A drone's folding propeller has two blades, each turning on a bolt between a lower hub and this upper part. Datum: middle of this part's underside, x toward the blades, mm.
- The hub's post supports the middle. Four M3 countersunk screws go down through it on a 23 circle, at 45°.
- M5 countersunk blade bolts at x ±23.5, heads sunk. Round each is a steel bush, 8.95 outside, whose end stands 1 above the datum plane and must be held sideways.
- Under this part lies a 24 mm washer on each blade root, with 0.25 of free play. An O-ring, 14 × 2, is to press on it so that the blade keeps its place when folded.
- Each blade pulls outward with 540 N at full speed; half of it comes here.
- The hub has an open 17 mm bore, which rain must not enter.
- 400 a year.

Two bolts that each pull with 270 N, and seats that must line up with the hub's, call for milled 6061-T6. The bush sits in a recess 9 mm wide and 1 mm deep, where the pull makes 270 / (9 × 1) = 30 MPa, far below yield.

Thickness follows from the stack at each bolt: the sunk M5 head takes 3 mm and the bush's recess 1 mm. With 5 mm in all, about 1 mm of metal is left between them.

Round each recess runs a groove, 2.5 mm wide and 1.5 mm deep. The O-ring stands 0.5 mm proud of it and, across the 0.25 mm of play, is squeezed by 0.25 mm. So the blade drags lightly, however tight its bolt.

The plate is 35 mm wide with rounded ends, and covers the hub's bore like a roof. A hollow from below saves 2 g and leaves 1 mm of closed skin. The upper edge has a 1.5 mm chamfer.

CAD program (CadQuery, mm):

```python
"""Hub plate."""

import math
import cadquery as cq

SIDES = (1, -1)
CLEAR = {2.5: 2.9, 3: 3.4, 4: 4.5, 5: 5.5}  # clearance holes
SINK = 2.24  # a countersunk head, in diameters
HUB_PLATE_T = 5
HUB_SCREW_R = 11.5
HUB_PLATE_W, HUB_CHAMFER, HUB_PLATE_HOLLOW, HUB_PLATE_SKIN = 35, 1.5, 15, 1  # the plate roofs hub and shaft
PIVOT_X = 23.5
PIVOT_BORE = 5.1
BUSH_SEAT = 9
BUSH_IN_PLATE = 1
DRAG_D = 16
DRAG_W = 2.5
DRAG_DEEP = 1.5


def ring_of(radius, count, start=0):
    turns = [math.radians(start + 360 * i / count) for i in range(count)]
    return [(radius * math.cos(a), radius * math.sin(a)) for a in turns]


HUB_SCREWS = ring_of(HUB_SCREW_R, 4, 45)
PIVOTS = [(s * PIVOT_X, 0) for s in SIDES]


hollow = cq.Workplane("XY").circle(HUB_PLATE_HOLLOW / 2).extrude(HUB_PLATE_T - HUB_PLATE_SKIN)
drag_grooves = (
    cq.Workplane("XY")
    .pushPoints(PIVOTS)
    .circle((DRAG_D + DRAG_W) / 2)
    .circle((DRAG_D - DRAG_W) / 2)
    .extrude(DRAG_DEEP)
)
bush_seats = cq.Workplane("XY").pushPoints(PIVOTS).circle(BUSH_SEAT / 2).extrude(BUSH_IN_PLATE)

plate = (
    cq.Workplane("XY")
    .slot2D(2 * PIVOT_X + HUB_PLATE_W, HUB_PLATE_W)
    .extrude(HUB_PLATE_T)
    .faces(">Z")
    .edges()
    .chamfer(HUB_CHAMFER)
    .cut(hollow)
    .faces(">Z")
    .workplane(origin=(0, 0, HUB_PLATE_T))
    .pushPoints(HUB_SCREWS)
    .cskHole(CLEAR[3], SINK * 3, 90)
    .faces(">Z")
    .workplane(origin=(0, 0, HUB_PLATE_T))
    .pushPoints(PIVOTS)
    .cskHole(PIVOT_BORE, SINK * 5, 90)
    .cut(drag_grooves)
    .cut(bush_seats)
)

result = plate
```
